- White shell round the front and sides of a soccer robot's thigh; it takes knocks in falls.
- Datum: knee axis, z up the thigh, y rearward, x from the middle.
- Thigh channel: 48.2 wide, front face at y −20 up to z 49, M2 threads at x ±15, z 44.5. A window in it, 30 wide, has its lower edge at z 8.5 and sheet 2 thick; the servo behind it starts at y −16. Above the web, the sides' bare front edges stand at y −16 up to z 84.
- Screw heads beside the knee reach x ±28.6; those further back, and those of the upper pivots at z 90, reach x ±30.6.
- The other leg, with the same shell, is 90 away.
- In a full crouch the shin's shell, about 37 from the middle at its rear, folds in between this one's sides.
- The hip, 43.2 wide, swings in from the front above z 55; its side arms, 57.2 over their screw heads, do so above z 85.
- Must come off from the front.
- 40 a year.

At 40 a year a curved shell is a print, and ABS on a filament printer stands the knocks. It is printed on its flat front panel, so the layers run lengthwise along the cheeks.

The panel is 3 thick and takes two countersunk screws. A hook 22 wide drops behind the window's lower edge and holds the knee end without more screws. Two ribs rest on the channel's bare edges higher up.

The cheeks stand 31.5 from the middle, and 29.5 beside the knee, which leaves 0.9 over the screw heads in both places. Outside they rise to a crease about 44 out, so the two legs just clear when parallel. They are hollowed from inside to a 2.2 wall.

A rebate inside each cheek takes the shin's shell in a crouch. An arch 44 wide, open above z 51, clears the hip; above z 82 it widens to 63 for the hip's side arms. Outer edges have a radius of 4.5. A small hole in each cheek serves no joint.

The model, in CadQuery:

```python
"""Thigh guard. The crank is the thigh channel, and the web its front."""

import math
import cadquery as cq

THICK = 2
M2_SUNK = 4.5
TAPPING_CLEAR = 2.4
FORK_PLAY = 0.1  # the hook's play over the window's lower edge and behind the sheet
HORN_LEAD = 0.6
HIP_X = 45
CRANK_FRONT = 20
CRANK_WINDOW = (30, 29, 23)
GUARD_IN, GUARD_PANEL, GUARD_EDGE, GUARD_ENDS = 31.5, 3, 4.5, (-25, 135)  # the cheeks' inner face, the front panel, and the radius all round a cheek
GUARD_FRONT, LOBE_IN, LOBE_REACH = CRANK_FRONT + GUARD_PANEL, 29.5, 10  # the lobes beside the knee stand further in than the cheeks, up to this z
GUARD_FLOOR = 2.2  # of the pocket that lightens each cheek from the inside
GUARD_SCREWS = [(x, 44.5) for x in (-15, 15)]
GUARD_ARCH, THIGH_HOLE = (22, 7), (-12, 63)  # half the arch's width, and its corners' radius; a small hole in each of the thigh's cheeks
GUARD_HOOK, GUARD_RIB = (22, 4, 1.5, 3.5), (22.4, 26, 58, 74)  # wide, neck, tongue and lap behind the crank's web; x and z of the ribs on the crank's edges
THIGH = dict(
    notch=5.5,
    arch=51,
    step=82,
    profile=[(-GUARD_FRONT, 2, 12), (-12, -15.5, 12), (9, -15.5, 12), (10, 7, 2), (36, 6, 8), (39.5, 40, 30), (44, 82, 14), (13, 114, 40), (-7, 123, 14), (-GUARD_FRONT, 112, 12)],
    rows=[(-25, 35, 59, 36, 34), (-19, 37.7, 56, 39.3, 36), (-8, 39.3, 51, 41.7, 36.8), (10, 40.5, 42, 43.5, 38), (30, 42, 32, 44, 39.5), (50, 43, 22, 44.3, 41)],
    pocket=[(-17, 13, 5), (32, 13, 4), (38, 79, 8), (10, 109, 6), (-2, 109, 4), (-2, 77, 6), (-17, 77, 5)],
)
CREASE_FLANK, CREASE_BLEND = (14, 0.85), 6  # each flank leaves the thigh's crease toward this run and this share of its fall
SQUAT_REBATE = [(10.5, 0), (60, 0), (60, 110), (33, 110), (-1, 46, 8), (10.5, 11)]  # in a squat the shin's cheek slides into it
SQUAT_FLOOR = ((36.6, 0, 45), (1, -0.05, 0.035))  # a point of the rebate's floor, and its normal


def outline(work, *corners):
    """A closed wire on the workplane through the corners (x, y) or (x, y, radius)."""
    spots = [cq.Vector(c[0], c[1]) for c in corners]
    arcs = []
    for k, (corner, spot) in enumerate(zip(corners, spots)):
        if len(corner) == 2:
            arcs.append([spot])
            continue
        back, ahead = (spots[k - 1] - spot).normalized(), (spots[(k + 1) % len(spots)] - spot).normalized()
        half, r = back.getAngle(ahead) / 2, corner[2]
        middle = spot + (back + ahead).normalized() * (r / math.sin(half) - r)
        arcs.append([spot + back * (r / math.tan(half)), middle, spot + ahead * (r / math.tan(half))])
    work = work.moveTo(arcs[0][0].x, arcs[0][0].y)
    for arc, following in zip(arcs, arcs[1:] + arcs[:1]):
        if len(arc) == 3:
            work = work.threePointArc(arc[1], arc[2])
        if (arc[-1] - following[0]).Length > 1e-6:
            work = work.lineTo(following[0].x, following[0].y)
    return work.close()


def both_sides(*half):
    """Corners with their mirror images across the second axis."""
    return [*half, *((-c[0], *c[1:]) for c in reversed(half) if c[0])]


def cheek_body(rows):
    """All that lies inside a cheek's outer face, which falls away hollow to both sides of a crease."""
    (low, high), (run, share), sections = GUARD_ENDS, CREASE_FLANK, []
    for y, knee, level, top, far in rows:
        below = (top + (knee - top) * share, level - run)
        above = (top + (far - top) * share, level + run)
        sections.append(
            cq.Workplane("XZ", origin=(0, y, 0))
            .moveTo(knee, low)
            .bezier([below, below, (top, level)], includeCurrent=True)
            .bezier([above, above, (far, high)], includeCurrent=True)
            .lineTo(-10, high)
            .lineTo(-10, low)
            .close()
            .val()
        )
    body = cq.Solid.makeLoft(sections)
    skins = [f for f in body.Faces() if f.Center().x > GUARD_IN]
    crease = [e for e in skins[0].Edges() if any(e.isSame(o) for o in skins[1].Edges())]
    return cq.Workplane(obj=body.fillet(CREASE_BLEND, crease))


def guard(size):
    """A flat front between two thick cheeks, round a crank. It hooks behind the web at the knee end, and its ribs lie on the crank's edges beyond the screws."""
    front, side = cq.Workplane("XZ", origin=(0, -GUARD_FRONT, 0)), cq.Workplane("YZ")
    reach, body = 150, cheek_body(size["rows"])
    (wide, neck, tongue, lap), (x0, x1, z0, z1), (arch, corner) = GUARD_HOOK, GUARD_RIB, GUARD_ARCH
    sill, behind = CRANK_WINDOW[2] - CRANK_WINDOW[1] / 2 + FORK_PLAY, THICK + FORK_PLAY - CRANK_FRONT
    between = [(-CRANK_FRONT, -reach), (reach, -reach), (reach, reach), (-CRANK_FRONT, reach)]
    lobe = (
        outline(side, (-GUARD_FRONT, -reach), (reach, -reach), (reach, LOBE_REACH), (-GUARD_FRONT, LOBE_REACH))
        .extrude(GUARD_IN)
        .intersect(cq.Workplane("YZ").circle(GUARD_FRONT + 1).extrude(GUARD_IN))
    )

    part = outline(side, *size["profile"]).extrude(reach).intersect(body)
    outside = [f for f in part.faces().vals() if f.Center().x > GUARD_IN]
    edges = [e for f in outside for e in f.Edges()]
    rim = [e for e in edges if sum(e.isSame(o) for o in edges) == 1]
    part = part.newObject(rim).fillet(GUARD_EDGE)

    pocket = outline(side, *size["pocket"]).extrude(reach).intersect(body.translate((-GUARD_FLOOR, 0, 0)))
    part = (
        part.cut(pocket)
        .cut(outline(side, *between).extrude(LOBE_IN))
        .cut(outline(side, *between).extrude(GUARD_IN).cut(lobe))
        .mirror("YZ", union=True)
    )

    opening = both_sides((arch, size["arch"], corner), (arch, size["step"], 4), (GUARD_IN, size["step"]), (GUARD_IN, reach))
    notch = both_sides((LOBE_IN, -reach), (LOBE_IN, size["notch"]))
    part = part.cut(outline(front, *opening).extrude(-GUARD_PANEL)).cut(outline(front, *notch).extrude(-GUARD_PANEL))

    hook = outline(side, (-CRANK_FRONT, sill), (behind, sill), (behind, sill - lap + HORN_LEAD), (behind + HORN_LEAD, sill - lap), (behind + tongue, sill - lap),
                   (behind + tongue, sill + neck), (-CRANK_FRONT, sill + neck)).extrude(wide / 2, both=True)
    ribs = (
        cq.Workplane("XZ", origin=(0, 2 * THICK - CRANK_FRONT, 0))
        .pushPoints([(s * (x0 + x1) / 2, (z0 + z1) / 2) for s in (-1, 1)])
        .rect(x1 - x0, z1 - z0)
        .extrude(2 * THICK)
        .edges("|Y")
        .fillet(1)
    )
    return (
        part.union(hook)
        .union(ribs)
        .copyWorkplane(front)
        .pushPoints(GUARD_SCREWS)
        .cskHole(TAPPING_CLEAR, M2_SUNK, 90, GUARD_PANEL)
    )


under_floor = cq.Workplane(cq.Plane(origin=SQUAT_FLOOR[0], normal=SQUAT_FLOOR[1])).rect(400, 400).extrude(-100)
rebate = (
    outline(cq.Workplane("YZ"), *SQUAT_REBATE)
    .extrude(HIP_X)
    .intersect(under_floor)
    .mirror("YZ", union=True)
)
thigh_holes = cq.Workplane("YZ").pushPoints([THIGH_HOLE]).circle(TAPPING_CLEAR / 2).extrude(HIP_X, both=True)

result = guard(THIGH).cut(rebate).cut(thigh_holes)
```
